We need a seal between a robot's connector panel and the cast drum behind it. It keeps splashes and dust out of the drum's window.

All sizes are from the panel's centre. The panel is a flat steel plate, 190 wide and 230 high, with corners of radius 8. The window behind it is 140 x 180 with corners of radius 12. Six M6 screws hold the panel, at 83 to each side and at heights of -103, 0 and +103. Round each screw sits a steel sleeve, 10 across and 4 long, which sets the gap between panel and drum at 4 mm.

The drum's face is left as cast, so expect some unevenness. The panel comes off now and then for service. 150 a year.

The sleeves fix the gap, so the seal only has to fill 4 mm on a rough face and spring back when the panel comes off. Closed-cell foam does that without loading the panel. I take 6 mm sheet: the gap squeezes it by 2 mm, a third of its thickness, and that travel takes up the casting's unevenness.

The outline follows the panel and the opening follows the window, which leaves a band 25 wide all round. The six holes are 10 across, to fit round the sleeves rather than the screws. Beside the window, at least 8 mm of foam still runs unbroken between each hole and the opening, so water that comes in along a screw stays outside the seal.

A laser cuts outline, window and holes from sheet in one go, with no tool to pay for at 150 a year.

CAD program (CadQuery, mm):

```python
"""Panel gasket."""

import cadquery as cq


def grid(xs, ys):
    return [(x, y) for x in xs for y in ys]


PANEL_W = 190
PANEL_H = 230
GASKET_FREE = 6
GASKET_STOP_D = 10
WINDOW_W, WINDOW_H = 140, 180
PANEL_SCREWS = grid((-83, 83), (-103, 0, 103))

window = (
    cq.Workplane("XY")
    .rect(WINDOW_W, WINDOW_H)
    .extrude(GASKET_FREE)
    .edges("|Z")
    .fillet(12)
)

gasket = (
    cq.Workplane("XY")
    .rect(PANEL_W, PANEL_H)
    .extrude(GASKET_FREE)
    .edges("|Z")
    .fillet(8)
    .cut(window)
)

screw_holes = (
    cq.Workplane("XY")
    .pushPoints(PANEL_SCREWS)
    .circle(GASKET_STOP_D / 2)
    .extrude(GASKET_FREE)
)

result = gasket.cut(screw_holes)
```
